A quadcopter's battery lies on a flat laminate deck under two straps, and this part must keep it from sliding or chafing. With x from the centreline and y aft from the rotors' midpoint, the deck is 30.4 mm wide from y -38 to -18 and about 27.5 mm wide from y 2 to 38. Screw heads, 5.7 mm across and 1.65 mm high, stand at (±12.5, -3.3) and (±10.2, 42.7). A camera mount begins ahead of y -49.5. Fourteen lightening windows pierce the deck within 8.4 mm of the centreline: thirteen lie aft of y -40, and the foremost runs forward from y -44, 6 mm wide there and 11 mm at y -50. Battery and cargo weigh 0.6 kg. Expect sun, damp and -10 to 40 °C; the yearly need is 10,000.

Grip and weather decide the material: EPDM rubber has high friction, stays soft in frost and stands sunlight. Self-adhesive sheet cut on a steel-rule die gives the whole outline and all the windows in one stroke.

The screw heads set the thickness. At 2 mm the pad stands 0.35 mm above them, so the battery rests on rubber and not on steel. Notches pass the heads with about 0.4 mm to spare. Under the straps the edge stays just inside the deck's, 30 mm wide at the front strap and about 27 mm at the rear, so that the straps don't peel it. It runs from y -46.2 to 42.6, which leaves 3.3 mm to the camera mount. The pad repeats the thirteen windows aft of y -40, and a notch in its front edge clears the foremost one, so no unsupported rubber spans a hole.

The model, in FreeCAD:

```python
"""Battery pad."""

import FreeCAD as App
import Part
from FreeCAD import Vector
from math import sin, tan

PAD_T = 2
PAD_CORNER = 0.8
DECK_WINDOWS = [[(7.2, -39.9), (5, -38.2), (5, -35.8), (7.2, -34.5), (8.4, -35.4), (8.4, -39)],
                [(6.3, -18.7), (2.4, -17), (2.4, -14.5), (5.5, -13), (7.2, -14), (7.2, -18)],
                [(2.6, -9.4), (2.6, -1.8), (6.1, -3.7), (6.1, -7.7)],
                [(1.6, 4.8), (1.6, 11), (5.8, 15), (8, 14.8), (8, 12.3), (4.7, 8.7), (4.7, 4.8)],
                [(1.6, 16.2), (1.6, 22), (6, 26.3), (8, 26), (8, 22), (3, 16.7)],
                [(4.5, 29.4), (2, 32), (2, 37.2), (4, 37.2), (8, 33.5), (8, 29.4)]]
DECK_CENTRE_WINDOW = [(-4.5, -33), (-4.5, -22), (-1.3, -22), (-0.5, -25), (4.3, -25), (4.3, -31), (-0.5, -30.5), (-1.3, -33)]
PAD_HALF = [(3.3, -40), (3.3, -43), (6.2, -46.5), (15, -39.5), (15, -9), (13, -7), (10.5, -6.6), (9.2, -5), (9.2, -1.6), (10.5, 0),
            (13.7, 1.2), (13.5, 38), (11.5, 39.3), (8.3, 39.5), (6.9, 41), (6.9, 42.6)]


def outline(points, radius):
    """A face through the points with its corners rounded."""
    if sum(a[0] * b[1] - b[0] * a[1] for a, b in zip(points, [*points[1:], points[0]])) < 0:
        points = points[::-1]
    corners, bends = [Vector(x, y, 0) for x, y in points], []
    for k, p in enumerate(corners):
        back, on = (corners[k - 1] - p).normalize(), (corners[(k + 1) % len(corners)] - p).normalize()
        half = back.getAngle(on) / 2
        bends.append([p + back * (radius / tan(half)),
                      p + (back + on).normalize() * (radius / sin(half) - radius),
                      p + on * (radius / tan(half))])
    edges = []
    for bend, following in zip(bends, [*bends[1:], bends[0]]):
        edges.append(Part.Arc(*bend).toShape())
        edges.append(Part.LineSegment(bend[-1], following[0]).toShape())
    return Part.Face(Part.Wire(edges))


def flipped(points):
    return [(-x, y) for x, y in reversed(points)]


def whole(half):
    return [*half, *flipped(half)]


def deck_windows():
    return [DECK_CENTRE_WINDOW, *DECK_WINDOWS, *map(flipped, DECK_WINDOWS)]


thickness = Vector(0, 0, PAD_T)
pad = outline(whole(PAD_HALF), PAD_CORNER).extrude(thickness)
windows = [outline(window, PAD_CORNER).extrude(thickness) for window in deck_windows()]

result = pad.cut(windows)
Part.show(result)
```
